Inside a drone's stabilised camera ball, two cameras must look ahead, one above the other, as one rigid unit. This part holds them from behind. The datum is the ball's centre, with x sideways and z up.

- The daylight camera is 40 mm square and weighs 130 g, with its axis at z 27. The thermal one is 36 mm square and weighs 110 g, at z -25.
- Each has two M3 threads at x ±12 in its back, and its lead leaves through the middle.
- In the plane of the camera backs, the ball's shell offers screw bosses for 2.9 mm screws at x -29, z 30 and at x 29, z -30.
- A gyro, 16 mm in diameter, is glued on the back at x 8, z 0.
- Leads pass this part at x -28, z 0.
- The inside of the ball is 80 mm wide.

The two camera backs and the two bosses lie in one plane, and the gyro needs only a flat seat behind it. A flat plate of 2 mm 6061-T6, cut by laser, does the job, and it keeps the gyro rigid with the cameras whose motion it measures. The load is only 240 g of cameras.

The body is 44 x 90 mm and covers the camera backs but for 2 mm at the top. Only two 11 mm wide ears reach out to the shell's bosses, one high on one side and one low on the other. A full-width plate would block the leads; here they pass 6 mm outside the plate's edge, measured to their middle.

All six screw holes are 3.4 mm, which leaves a little room to line the cameras up. A 12 mm hole behind each camera lets its lead out. The gyro's seat, between the two, stays solid.

CAD program (FreeCAD, mm):

```python
"""Camera plate, drawn flat about the ball's axis of view: y here is the ball's z, and the cameras lie on the upper face."""

import FreeCAD as App
import Part
from FreeCAD import Vector

PLATE_T = 2
WINDOWS = [(27, 38), (-25, 42)]  # z and diameter: daylight, thermal


def round_holes(places, d):
    return [Part.makeCylinder(d / 2, PLATE_T + 2, Vector(x, y, -1)) for x, y in places]


def slot(x, y, length, width):
    r = width / 2
    h = length / 2 - r
    a, b = Vector(x - h, y - r, 0), Vector(x + h, y - r, 0)
    c, d = Vector(x + h, y + r, 0), Vector(x - h, y + r, 0)
    outline = Part.Wire([
        Part.LineSegment(a, b).toShape(),
        Part.Arc(b, Vector(x + h + r, y, 0), c).toShape(),
        Part.LineSegment(c, d).toShape(),
        Part.Arc(d, Vector(x - h - r, y, 0), a).toShape(),
    ])
    return Part.Face(outline).extrude(Vector(0, 0, PLATE_T))


CAMERA_PLATE_SCREWS, CAMERA_SCREWS = [(-29, 30), (29, -30)], [(x, z) for z, _ in WINDOWS for x in (-12, 12)]

plate = Part.makeBox(44, 90, PLATE_T, Vector(-22, -45, 0))
plate = plate.makeFillet(6, [e for e in plate.Edges if e.BoundBox.ZLength > PLATE_T / 2])
plate = plate.multiFuse([slot(x * 0.75, z, 26, 11) for x, z in CAMERA_PLATE_SCREWS]).removeSplitter()
holes = round_holes(CAMERA_PLATE_SCREWS + CAMERA_SCREWS, 3.4)
holes += round_holes([(0, z) for z, _ in WINDOWS], 12)
plate = plate.cut(holes)

result = plate
Part.show(result)
```
